Design the cover for the service opening of a robot's connector box. It also carries a small battery board on its inner side, so that the cell can be changed by taking the cover off.

All positions are from the opening's centre.

- The opening is 120 by 96 mm, in a flat upright wall.
- The wall has four M4 threads at 142 by 118 mm.
- A soft foam seal lies between wall and cover, 2 mm thick when closed. It wants at least 15 mm of flat face all round the opening.
- The board stands on four press-in standoffs of 4.2 mm diameter, 8 mm long, at 74 by 46 mm. They end flush with the cover's outside, and the board needs at least 5 mm of air behind it.
- IP54; floor-washing splashes and paper dust.
- 300 a year.

Everything asked for lies in one plane, so a flat plate does it, with no bends. I cut it by laser from 2 mm DC01 steel and powder coat it against the wash water. A pressed or moulded lid would need a tool that 300 a year doesn't justify.

The plate is 160 by 136 mm, which laps the opening by 20 mm on every side. That gives the seal more than its 15 mm and leaves the screw holes 9 mm in from the edges. Corners have an 8 mm radius, so that nobody is cut on a loose lid.

Four holes of 4.5 mm clear the M4 screws. The four of 4.2 mm grip the standoffs through the full 2 mm of sheet. With their ends flush outside, 6 mm of each stands inside, enough air behind the board.

The model, in FreeCAD:

```python
"""Box lid."""

import FreeCAD as App
import Part
from FreeCAD import Vector

CLEARANCE = {3: 3.4, 4: 4.5, 5: 5.5, 6: 6.6, 8: 9, 10: 11, 12: 13.5, 20: 22}

BOX_SHEET = 2
LID = (160, 136)
LID_SCREW_SPAN = (142, 118)
BOARD_SCREW_SPAN = (74, 46)
STANDOFF_D = 4.2


def spots(span, d):
    return [(i * span[0] / 2, j * span[1] / 2, d) for i in (-1, 1) for j in (-1, 1)]


size = LID
corner = 8
thickness = BOX_SHEET
holes = spots(LID_SCREW_SPAN, CLEARANCE[4]) + spots(BOARD_SCREW_SPAN, STANDOFF_D)

plate = Part.makeBox(size[0], size[1], thickness, Vector(-size[0] / 2, -size[1] / 2, 0))
upright = [
    e for e in plate.Edges
    if abs(e.Vertexes[0].Z - e.Vertexes[1].Z) > thickness / 2
]
plate = plate.makeFillet(corner, upright)

drills = [Part.makeCylinder(d / 2, thickness + 2, Vector(x, y, -1)) for x, y, d in holes]
result = plate.cut(drills)

Part.show(result)
```
